Job: a plate that joins a plastic hose holder to the end of a steel tube, at the top of a robot's hose mast.

Use the middle of the holder's foot as datum, on the plate's front; u runs down the plate, v across. The foot covers 40 mm in u and 130 mm in v, and has two M6 × 16 screws at v = ±56, which pass through 10 mm of foot. On the back, a 40 mm square tube, cut at an angle, is welded on. Its end covers u from −102 to −57 and v from −19 to 40.

The hose runs 50 mm in front of the plate and pulls with up to 150 N in any direction. Screws must go in from the front alone. Weather and dust; 200 a year.

The tube ends above the holder, so the plate has to bridge from one to the other. It runs from u = −107.5 to 27.5 and is 136 mm wide. That leaves more than 5 mm around the tube's end for a fillet weld, and supports the whole foot with a few millimetres over.

Thickness follows from the screws. There's no access for nuts, so the M6 threads are in the plate, and 6 mm gives them one diameter of engagement, exactly what the screws reach. Bending is minor: 150 N at 76 mm from the tube's edge is 11.4 N m. It gathers into that edge, which is 46 mm wide, and makes about 41 MPa there, against the 235 MPa at which S235 yields.

S235 welds easily to the tube. The outline, with 10 mm corners, is laser-cut; then the two holes are drilled and tapped. Paint goes on after welding, so the heat can't spoil it.

CAD program (FreeCAD, mm):

```python
"""Mast hanger. x is the brief's u and y its v; the back lies on z = 0, and the front, with the datum, on z = 6."""

import FreeCAD as App
import Part
from FreeCAD import Vector

HOLDER_SPAN = 56
HANGER_T = 6

length, width, radius = 135, 2 * HOLDER_SPAN + 24, 10

piece = Part.makeBox(length, width, HANGER_T, Vector(-40 - length / 2, -width / 2, 0))
corners = [e for e in piece.Edges if e.BoundBox.ZLength > HANGER_T / 2]
piece = piece.makeFillet(radius, corners)

# M6 threads
m = 6
holes = [Part.makeCylinder(m / 2, HANGER_T + 1, Vector(0, y, -0.5)) for y in (HOLDER_SPAN, -HOLDER_SPAN)]

result = piece.cut(holes)
Part.show(result)
```
